A 28 kg drone stands on two horizontal aluminium skids, 18 mm tubes with their axes 14 mm above the ground. Design the feet for their four open ends.

Only the feet should touch the ground: the nearest fitting on the skid is 22.5 mm across and ends about 160 mm from the tube's end. A landing at twice full weight puts 137 N on each foot. They must grip wet concrete and truck beds, close the tube against mud, and stay on when the machine is dragged, yet a depot should be able to change one by hand. They see rain, sun and farm chemicals from -10 to 40 °C. With four on each machine we need 6,000 a year.

Grip, cushioning and a hold without fasteners all ask for rubber, and EPDM stands sun and water well. The cap is compression moulded on a core pin that forms the blind bore.

The outside is 28 mm across, which brings it to the ground with the skid's axis at 14 mm and leaves 5 mm of rubber under the tube. The 22.5 mm fitting then clears flat ground by almost 3 mm. The bore is 3% smaller than the tube, about 17.5 mm, so the cap grips by its own stretch over 43 mm of length and can still be worked off by hand.

A 5 mm end wall shuts the tube, and its edge is rounded to 5 mm so that it rides over ridges. At the mouth the wall thins to 1.5 mm and grows to full size over 18 mm, which leaves little to catch when the skid is dragged backwards. One shallow groove runs round the middle.

CAD program (FreeCAD, mm):

```python
"""Skid cap. Z is the skid's axis, which lies level in use; z = 0 is the cap's mouth, and the closed end is up."""

import FreeCAD as App
import Part
from FreeCAD import Vector

RUBBER_STRETCH = 0.97
SKID_Z = 14
GEAR_TUBE_D = 18
SKID_CAP_D, SKID_CAP_L, SKID_CAP_END, SKID_CAP_BAND = 2 * SKID_Z, 48, 5, 27


def revolved(profile):
    """Revolves an outline of (radius, z) about Z."""
    points = [Vector(r, 0, z) for r, z in profile]
    outline = Part.Face(Part.makePolygon(points + points[:1]))
    return outline.revolve(Vector(0, 0, 0), Vector(0, 0, 1), 360)


radius, bore = SKID_CAP_D / 2, RUBBER_STRETCH * GEAR_TUBE_D / 2
cap = revolved([(bore, 0), (bore + 1.5, 0), (radius, 18), (radius, SKID_CAP_BAND - 1), (radius - 0.7, SKID_CAP_BAND), (radius, SKID_CAP_BAND + 1), (radius, SKID_CAP_L), (0, SKID_CAP_L), (0, SKID_CAP_L - SKID_CAP_END), (bore, SKID_CAP_L - SKID_CAP_END)])
end_edges = [e for e in cap.Edges if isinstance(e.Curve, Part.Circle) and abs(e.CenterOfMass.z - SKID_CAP_L) < 0.01]
cap = cap.makeFillet(5, end_edges)

result = cap
Part.show(result)
```
